Please design the carrier for the two charging plates at the rear of a mobile robot. It backs onto a dock whose sprung fingers give 29 V at 10 A.

Take the origin on the skirt's face, midway between the plates and 145 mm above the floor. The skirt is 3 mm plastic, curved to R534 in plan and leaning in 3° going up. It has two 15 mm holes at ±24 mm, and M3 rivet nuts 55.4 mm along the curve to each side, whose flanges stand 0.8 mm proud.

The plates are copper, 30 x 18 x 4 mm with 3 mm corners, centred on the holes, with their backs 2.5 mm outside the origin. Behind each, an M4 screw runs through a brass sleeve 8 mm in diameter and 10 mm long, and a brass washer 12 mm in diameter and 1 mm thick, to a cable terminal. That clamp must stay metal to metal. Sensors start 50 mm above the origin. Quantity: 150 a year.

The block must insulate and locate the plates without becoming part of their clamp, because plastic creeps and a loose 10 A joint heats up. PA12 insulates, and printing gives the curved, leaning back without a tool.

The body is 126 x 34 mm. Its back lies 0.8 mm off the skirt, on the flanges of the rivet nuts. The two M3 screws have 3 mm of material under their heads and sit in 6.6 mm counterbores, out of the dock's way.

Two pockets 2 mm deep, with 0.5 mm of play, stop the plates from turning. The plates stand 2 mm proud, so the fingers meet copper first, and 17.5 mm of plastic separates the pockets.

Bosses 14.2 mm in diameter pass through the skirt's 15 mm holes. Their 8.3 mm bores let the sleeves float, and they end 0.5 mm short of the sleeves, so that the washer presses on brass and not on the block. Printed PA12 holds about ±0.3 mm: with a gap of only 0.2 mm, a boss could come out 0.1 mm longer than its sleeve and take the clamp. The 0.5 mm leaves 0.2 mm with the longest boss.

The part in OpenSCAD (millimetres):

```openscad
// Contact block.
// Its two bosses pass through the rear of the skirt; the dock's sprung fingers
// meet its two plates. It lies captive round their sleeves, outside the clamp.

$fn = 96;

SIDE_R = 540;
CLEAR_3 = 3.4;  // clearance hole
SLEEVE_SEAT = 8.3;
SLEEVE_PROUD = 0.5;  // printed bosses can come out 0.3 longer
// charging contacts
CONTACT_Z = 145;
CONTACT_BLOCK = [126, 34];
CONTACT = [30, 18];
CONTACT_GAP = 48;
CONTACT_SEAT = 2.5;
CONTACT_STACK = [10, 1, 0.8, 1];
SKIRT_Z = 38;
SKIRT_DRAFT = 3;
SONAR_D = 15;
COVER_SEAT = 3;

SKIRT_GAP = 0.8;
SKIRT_R = SIDE_R - (CONTACT_Z - SKIRT_Z) * tan(SKIRT_DRAFT);  // at the contacts' height
FIXING_RUN = (CONTACT_BLOCK[0] - 14) / 2;
eps = 0.01;

module rounded_rectangle(size, r) {
    offset(r = r) square([size[0] - 2 * r, size[1] - 2 * r], center = true);
}

module contact_pair() {
    for (x = [-CONTACT_GAP / 2, CONTACT_GAP / 2])
        translate([x, 0, 0]) children();
}

// The skirt's outer form behind the block, with its draft, grown by the offset.
module skirt_cone(offset = 0, h = 80) {
    flare = h / 2 * tan(SKIRT_DRAFT);
    rotate([SKIRT_DRAFT - 90, 0, 0])
        translate([0, SKIRT_R, 0])
            cylinder(h = h, r1 = SKIRT_R + offset + flare, r2 = SKIRT_R + offset - flare,
                     center = true, $fn = 1440);
}

// A place on the skirt's leaning face: x runs along it, y up and z outward.
module on_skirt(run, offset = 0) {
    rotate([SKIRT_DRAFT - 90, 0, 0])
        translate([0, SKIRT_R, 0])
            rotate([0, 0, run / SIDE_R * 180 / PI])
                translate([0, -SKIRT_R, 0])
                    rotate([90 - SKIRT_DRAFT, 0, 0])
                        translate([0, 0, offset]) children();
}

module contact_block() {
    boss = CONTACT_STACK[0] + 2 - CONTACT_SEAT - SLEEVE_PROUD;
    difference() {
        union() {
            difference() {
                translate([0, 0, -4])
                    linear_extrude(CONTACT_SEAT + 6) rounded_rectangle(CONTACT_BLOCK, 6);
                skirt_cone(SKIRT_GAP);
            }
            contact_pair()
                translate([0, 0, 2 - boss]) cylinder(h = boss, r = SONAR_D / 2 - 0.4);
        }
        for (run = [-FIXING_RUN, FIXING_RUN])
            on_skirt(run, SKIRT_GAP + COVER_SEAT) {
                cylinder(h = 6, r = 3.3);
                translate([0, 0, -6]) cylinder(h = 7, d = CLEAR_3);
            }
        contact_pair() {
            translate([0, 0, -10]) cylinder(h = 20, d = SLEEVE_SEAT);
            translate([0, 0, CONTACT_SEAT])
                linear_extrude(2 + eps)
                    rounded_rectangle([CONTACT[0] + 0.5, CONTACT[1] + 0.5], 3);
        }
    }
}

contact_block();
```
